Heights are from the floor, with the armrest raised.
- This is the middle stage of a two-stage wheelchair armrest.
- Outside it: a fixed steel socket, bore 26 x 56 mm, top at 320. Inside it: a steel slider, 20 x 50 mm, foot at 428.
- It sinks 180 mm into the socket, and the slider sinks 186 mm into it. Lowered, it must stay off the floor. When the chair docks in the bed, the lowered foot passes over a rim whose top is at 57.5, and is then held by a catch whose tip is at 72.
- Two stops pass through its rear wall: a 6 mm screw fixed in the socket at 295, 3 mm to one side of the middle, and a 4 mm dowel fixed in the slider at 474, 4 mm to the other side. They must end both strokes, with a few millimetres to spare at the top.
- An 8 mm plunger pin latches it from the front at 260.
- A pawl in the slider stands on the front of its top rim, at 525, and holds the armrest up.
- Moment from the user: 140 N m, fore and aft.
- It slides dry, by hand. 600 a year.

The post must fit two tubes at once, with 0.5 mm of play in each. That means 25.5 x 55.5 outside with a wall of 2.5, which no stock tube offers. Aluminium 6063-T6 can be extruded to it, and a hard anodised skin of 25 µm lets it slide dry on steel.

It reaches from 240 to 525 and so overlaps the socket by 80 mm and the slider by 97. Lowered, its foot is 60 above the floor, 2.5 over the rim and 12 below the catch's tip.

One milled slot in the rear wall serves both stops. It is 13 wide, so that screw and dowel pass each other side by side. It runs from 46 to 238 above the foot: its ends stop the post after 180 and the slider after 186, and leave 6 and 2 mm of overtravel at the top.

At the socket's mouth the slotted section sees about 40 MPa. The plunger's hole is 8.5, in the front wall, 20 above the foot.

The model, in build123d:

```python
"""Armrest post. Drawn along x, which points up in the chair; x = 0 is 382.5 above the floor, and +z looks to the rear."""

from build123d import *

VENT = 4  # lets the air out of a tube that is welded shut
POST_TUBE = (25.5, 55.5, 2.5)
POST_SPAN = (240, 525)
POST_DROP, SLIDER_DROP, OVERTRAVEL, PLUNGER_Z = 180, 186, 2, 260
STOP_Z = 295
STOP_D = 6
DOWEL_D = 4
SLOT_W, SLOT_R = 13, 2
DOWEL_Z = STOP_Z + POST_DROP + (STOP_D - DOWEL_D) / 2 - OVERTRAVEL
PLUNGER_HOLE = 8.5


def drilled(blank, holes, taper=0):
    """The blank with holes (start, way, d, depth)."""
    with BuildPart() as part:
        add(blank)
        for start, way, d, depth in holes:
            with BuildSketch(Plane(start, z_dir=way)):
                Circle(d / 2)
            extrude(amount=depth, taper=taper, mode=Mode.SUBTRACT)
    return part.part


def tube_section(section):
    width, height, wall = section
    with BuildSketch() as sketch:
        RectangleRounded(width, height, 2 * wall)
        RectangleRounded(width - 2 * wall, height - 2 * wall, wall, mode=Mode.SUBTRACT)
    return sketch.sketch


def tube(section, length, top=(), across=(), through=(), vent=True):
    """Rectangular tube along x about its middle. Holes: top (x, y, d) in the upper wall, across (x, d) along y, through (x, d) along z."""
    width, height, wall = section
    with BuildPart() as part:
        extrude(Plane.YZ * tube_section(section), length / 2, both=True)
    holes = [((x, y, height / 2), (0, 0, -1), d, wall) for x, y, d in top] + [((x, -width / 2, 0), (0, 1, 0), d, width) for x, d in across]
    holes += [((x, 0, height / 2), (0, 0, -1), d, height) for x, d in through]
    if vent and not holes:
        holes = [((length / 5, 0, -height / 2), (0, 0, 1), VENT, wall)]
    return drilled(part.part, holes)


def middle(span):
    return (span[0] + span[1]) / 2


def extent(span):
    return abs(span[1] - span[0])


POST_SLOT = (DOWEL_Z - SLIDER_DROP - DOWEL_D / 2, DOWEL_Z + OVERTRAVEL + DOWEL_D / 2)

half, wall = POST_TUBE[1] / 2, POST_TUBE[2]
with BuildPart() as part:
    add(tube(POST_TUBE, extent(POST_SPAN), vent=False))
    with BuildSketch(Plane.XY.offset(half)):
        with Locations((middle(POST_SLOT) - middle(POST_SPAN), 0)):
            RectangleRounded(extent(POST_SLOT), SLOT_W, SLOT_R)
    extrude(amount=-wall, mode=Mode.SUBTRACT)

result = drilled(part.part, [((PLUNGER_Z - middle(POST_SPAN), 0, -half), (0, 0, 1), PLUNGER_HOLE, wall)])
```
